The fold-down step of a floor scrubber is a shallow box, and two cross members inside it carry the tread on which a 1,000 N rider stands. They span 403 mm between the side ribs and fill the 24 mm between back panel and tread; a rider at the tread's edge puts up to 1,100 N on the middle of the outer one. A foot switch hangs from the outer member on two M5 screws, 60 and 120 mm left of the middle, and thin sensor leads pass the inner one 183 mm to each side, against the tread. Yearly need: 600.

With the step down, the bar stands on edge under the tread, so its 24 mm depth does the work. As a simple beam it sees 1,100 N × 403 mm / 4 = 111 N m. On a section of 6 x 24 that is 192 MPa, which is too close to yield for S235 and comfortable for S355.

It is a flat 6 mm laser-cut strip, 403 mm long, welded to ribs and panel. The two 5.5 mm holes for the foot switch lie at mid-depth, where bending stress is least. The notches for the leads are 12 mm wide and 9 mm deep, open toward the tread so that plugs needn't be threaded through. They sit close to the ribs, where little bending is left.

Only one bar needs the holes and only the other needs the notches, but both are cut alike, so they can't be mixed up in welding.

The model, in CadQuery:

```python
"""Step bar."""

import cadquery as cq

LUG_T = 6
STEP_Y = (43.5, 67.5)
STEP_RIB_X = 201.5
PEDAL_X = -90
PEDAL_SCREWS = (-30, 30)
SONAR_AT = (183, 408)
SIDES = (-1, 1)

part = (
    cq.Workplane("XY")
    .center(0, sum(STEP_Y) / 2)
    .rect(2 * STEP_RIB_X, STEP_Y[1] - STEP_Y[0])
    .extrude(LUG_T)
    .faces(">Z")
    .workplane(origin=(0, 0, 0))
    .pushPoints([(PEDAL_X + x, sum(STEP_Y) / 2) for x in PEDAL_SCREWS])
    .hole(5.5)
)

# leads of the range sensors
leads = (
    cq.Workplane("XY")
    .pushPoints([(s * SONAR_AT[0], STEP_Y[1] - 2) for s in SIDES])
    .rect(12, 14)
    .extrude(LUG_T)
    .edges("|Z")
    .fillet(4)
)

result = part.cut(leads)
```
